Drive wheel of a 3.3 kg robot vacuum, two per robot, 200,000 a year. Measure along the axle from the wheel's mid-plane.

A steel axle end, 4.6 mm across and knurled from -7.5 to +1.4, drives it and must not slip or work loose. On the plus side a bearing boss 12 mm across reaches in to +2.2, from a gearcase face at +9. On the minus side a fixed wall stands at -9.5. A soft tread, 68 mm outside and 16 wide, is moulded on afterwards; its grooves are 1.6 mm deep, and it must not creep sideways.

The wheel carries about 10 N, and 0.45 N·m at peak. It runs in dust, hair and mop water.

With 0.45 N·m on the knurl, the plastic round it sees 450 / (π x 4.6² x 8.9 / 2) = 1.5 MPa. ABS carries that easily where the teeth are well sunk in it, so the wheel is a plain moulding pressed on the axle. The bore is 4.4 mm, with a chamfer to start it.

In that bore the teeth bite (4.6 - 4.4) / 2 = 0.1 mm. With a straight knurl of 0.5 mm pitch, 29 teeth, their flanks press on the ABS with 450 / (2.3 x 29 x 8.9 x 0.1) = 7.6 MPa at peak. A bore of 4.55 mm would leave them a bite of only 0.025 mm and 30 MPa, and the wheel could slip and work loose.

The boss reaches almost to the mid-plane, so the wheel is a dish: a 2 mm web in the middle, and a rim 2 mm thick and 16 mm wide. The hub stops at +1.8, 0.4 mm short of the boss, and runs back to -8 for a long grip. Six ribs on the minus side stiffen the web.

The rim is 60 mm across. A bead 0.9 mm high round its middle locks the tread sideways, and still leaves 1.5 mm of it under the grooves. The gate sits on the bead, where the tread covers it.

The part in FreeCAD (millimetres):

```python
"""Wheel."""

import math

import FreeCAD as App
import Part
from FreeCAD import Vector

DRAFT = 1
COVE = 1
KNURL_BITE = 0.1  # how deep the axle's teeth sink into the bore, a side
WHEEL_WIDE = 16
WHEEL_Y = 112
RIM_R = 30
CASE_Y = 121
AXLE_END_D = 4.6
AXLE_BOSS = 6.8


def poly(*corners):
    """A polygon of (radius, z); a third number rounds that corner."""
    points = [Vector(c[0], 0, c[1]) for c in corners]
    ends = []  # where each corner begins and ends
    arcs = []
    for i, corner in enumerate(corners):
        p = points[i]
        if len(corner) < 3 or not corner[2]:
            ends.append((p, p))
            arcs.append(None)
            continue
        r = corner[2]
        u = (points[i - 1] - p).normalize()
        v = (points[(i + 1) % len(points)] - p).normalize()
        angle = u.getAngle(v) / 2
        middle = (u + v).normalize()
        a = p + u * (r / math.tan(angle))
        b = p + v * (r / math.tan(angle))
        ends.append((a, b))
        arcs.append(Part.Arc(a, p + middle * (r / math.sin(angle) - r), b).toShape())
    edges = []
    for i, arc in enumerate(arcs):
        if arc:
            edges.append(arc)
        edges.append(Part.LineSegment(ends[i][1], ends[(i + 1) % len(ends)][0]).toShape())
    return Part.Face(Part.Wire(edges))


def rect(x0, x1, y0, y1, z):
    return Part.makePolygon([Vector(x0, y0, z), Vector(x1, y0, z), Vector(x1, y1, z), Vector(x0, y1, z), Vector(x0, y0, z)])


def turned(*profile):
    """Revolves a profile of (radius, z) about an upright axis."""
    return poly(*profile).revolve(Vector(0, 0, 0), Vector(0, 0, 1), 360)


def rim_section(inner):
    half = WHEEL_WIDE / 2
    return [(inner, -half), (RIM_R - 0.15, -half), (RIM_R, -1.2), (RIM_R + 0.9, -1), (RIM_R + 0.9, 1), (RIM_R, 1.2), (RIM_R - 0.15, half), (inner, half)]


half, hub = WHEEL_WIDE / 2, CASE_Y - WHEEL_Y - AXLE_BOSS - 0.4
wheel = turned(*rim_section(RIM_R - 2), (RIM_R - 2.2, 1, COVE), (4.6, 1, COVE / 2), (4.5, hub), (0, hub), (0, -half), (4.4, -half), (4.6, -1, COVE), (RIM_R - 2.2, -1, COVE))

# six spokes under the web, narrowing downwards by the draft
inset = (half - 2) * math.tan(math.radians(DRAFT))
spoke = Part.makeLoft([
    rect(4 + inset, RIM_R - 1.5 - inset, -0.7 + inset, 0.7 - inset, 1 - half),
    rect(4, RIM_R - 1.5, -0.7, 0.7, -1),
], True, True)
spokes = [spoke.rotated(Vector(0, 0, 0), Vector(0, 0, 1), 60 * k) for k in range(6)]
wheel = wheel.multiFuse(spokes).removeSplitter()

# bore for the axle, with a lead-in at the hub's face
wheel = wheel.cut(Part.makeCylinder(AXLE_END_D / 2 - KNURL_BITE, half + hub, Vector(0, 0, -half)))
mouth = (AXLE_END_D + 0.6) / 2
wheel = wheel.cut(Part.makeCone(mouth - 0.4 * math.tan(math.radians(46)), mouth, 0.4, Vector(0, 0, hub - 0.4)))

result = wheel.removeSplitter()
Part.show(result)
```
